Inside a fan's hub, this cup holds the motor's ring magnet and closes its magnetic circuit. Take the open rim as datum.

The magnet is flexible, 42.2 mm outside and 15 mm high. It starts flush with the rim and must be gripped. Each of its four poles sends about 60 µWb into the cup, half each way round. Starting torque is 0.1 N·m.

A plastic hub, 47.6 mm across at its narrow end, is moulded over the cup. Its plastic must pass through the closed end at these places: 8 mm at the centre, six of 3 mm at 7 mm radius, and six of 2.4 mm at 17.2 mm, all at the same angles. Six 5 mm air passages lie at 13.5 mm, midway between them.

The stator inside reaches 16.8 mm above the rim, and a knock can bring the rotor 0.9 mm closer. Damp air, up to 50 °C. 200,000 a year.

The cup must carry flux, so it is low-carbon steel, DC01. I draw it from sheet and zinc plate it against damp.

The wall is 1.21 mm. Over the magnet's 15 mm height, half a pole's flux gives 30 µWb / (1.21 × 15 mm²) = 1.65 T. At 1 mm it would reach 2 T, where this steel is close to saturated.

The inside diameter is 41.95 mm, so the magnet goes in 0.25 mm tight. Outside, 44.37 mm leaves the hub a 1.6 mm wall. The cup is 19 mm high and 17.8 mm deep inside, 1.0 mm above the stator, so a knock doesn't close the gap.

The inner bend radius is 2.4 mm, two thicknesses, to draw without tearing. All holes are pierced after drawing, so they keep their shape. The six 3 mm plastic plugs carry the torque: 0.1 / 0.007 / 6 = 2.4 N each.

The part in CadQuery (millimetres):

```python
"""Rotor cup. The open rim, the brief's datum, lies at z = 15.5 (HUB_Z); the closed end is above it."""

import cadquery as cq

HUB_Z = 15.5
HUB_TOP = 36.5
HUB_WALL = 2
HUB_RIBS = 6
MAGNET_D = 42.2
MAGNET_GRIP = 0.25
CUP_T, CUP_BEND_R, CUP_HOLE_D, CUP_TOP = 1.21, 2.4, 8, HUB_TOP - HUB_WALL
CUP_D = MAGNET_D - MAGNET_GRIP + 2 * CUP_T
STAKES = HUB_RIBS
STAKE_R = 7
STAKE_D = 3
VENTS, VENT_R, VENT_D = 6, 13.5, 5  # air from behind the blades cools the winding and leaves here
STOPS = 6
FEED_R, FEED_D = 17.2, 2.4

cup = (
    cq.Workplane("XY", origin=(0, 0, HUB_Z))
    .circle(CUP_D / 2)
    .extrude(CUP_TOP - HUB_Z)
    .faces(">Z")
    .edges()
    .fillet(CUP_BEND_R + CUP_T)
    .faces("<Z")
    .shell(-CUP_T)
)
cup = (
    cup.faces(">Z")
    .workplane(origin=(0, 0, CUP_TOP))
    .hole(CUP_HOLE_D)
    .polarArray(STAKE_R, 0, 360, STAKES)
    .hole(STAKE_D)
    .polarArray(FEED_R, 0, 360, STOPS)
    .hole(FEED_D)
    .polarArray(VENT_R, 180 / VENTS, 360, VENTS)
    .hole(VENT_D)
)

result = cup
```
